Each handle pivot of a pool cleaner is clamped by a bolt that can be shifted along a slot in the body's wall. The pump sucks on the inside of that wall, so an open slot would let in unfiltered water. A cover is needed on the inside.

Measured from the middle of the slot:
- The slot is 48 long and 5.6 high.
- The bolt's round head lies against the inner wall. It is 13 across and 3 high, and its centre moves 20 either way. It must move freely, yet not drop into the hull when the knob outside is taken off.
- M4 screws come through the wall at 44 either side, and take nuts on the inside.
- A skirt hangs down to 14 above the slot's axis, and a float stands 12 from the wall.
- Suction is 0.05 bar, in chlorinated water, out of the sun.
- 40,000 a year.

A shallow lid over the head's whole path does both jobs. Suction on it is only about 4 N, so 2 mm of ABS is ample. It is injection moulded and draws straight off its core.

The hollow is 61 long, 14 wide and 3.8 deep. The head gets 0.5 at each side, 4 at each end of its travel and 0.8 above. That is free enough to slide, but too shallow for the bolt to fall out of the slot.

Round the hollow lies a flat flange, 104 × 20 and 2 thick, which seats on the wall. The two screws that are there anyway pass through it in 4.5 holes, and their nuts clamp it, so it needs no fixings of its own.

The whole cap stands 5.8 off the wall, less than half of the room before the float, and its edge stays 4 below the skirt.

CAD program (FreeCAD, mm):

```python
"""Slot cap."""

import math
import FreeCAD as App
import Part
from FreeCAD import Vector

DRAFT = 0.6
SCREW_CLEAR = 4.5
BEZEL_SCREW_Y = 44
RAIL_Y = 31
RAIL_H = 18
CAP_T, CAP_ROOM = 2, 3.8


def outline(x0, x1, y0, y1, r, z):
    corners = [(x1 - r, y0 + r, 270), (x1 - r, y1 - r, 0), (x0 + r, y1 - r, 90), (x0 + r, y0 + r, 180)]
    arcs = [Part.makeCircle(r, Vector(x, y, z), Vector(0, 0, 1), a, a + 90) for x, y, a in corners]
    edges = []
    for arc, following in zip(arcs, arcs[1:] + arcs[:1]):
        edges += [arc, Part.makeLine(arc.Vertexes[-1].Point, following.Vertexes[0].Point)]
    return Part.Wire(edges)


def pad(x0, x1, y0, y1, start, end, r, draft=DRAFT):
    """A block with round corners that has these sizes at start and narrows toward end."""
    d = abs(end - start) * math.tan(math.radians(draft))
    return Part.makeLoft([
        outline(x0, x1, y0, y1, r, start),
        outline(x0 + d, x1 - d, y0 + d, y1 - d, r - d, end),
    ], True, True)


def slot(half, height, start, end, draft=DRAFT):
    return pad(-half, half, -height / 2, height / 2, start, end, height / 2 - 0.05, draft)


def make_slot_cap():
    """It shuts the pivot's slot from inside, and keeps the bolt in it"""
    cap = slot(BEZEL_SCREW_Y + 8, RAIL_H + 2, 0, CAP_T)
    cap = cap.fuse(slot(RAIL_Y + 1.5, RAIL_H, 0, CAP_ROOM + CAP_T, 1)).removeSplitter()
    cap = cap.cut(slot(RAIL_Y + 1.5 - CAP_T, RAIL_H - 2 * CAP_T, 0, CAP_ROOM, 1))
    for s in (-1, 1):
        cap = cap.cut(Part.makeCylinder(SCREW_CLEAR / 2, CAP_T + 2, Vector(s * BEZEL_SCREW_Y, 0, -1)))
    return cap


result = make_slot_cap()
Part.show(result)
```
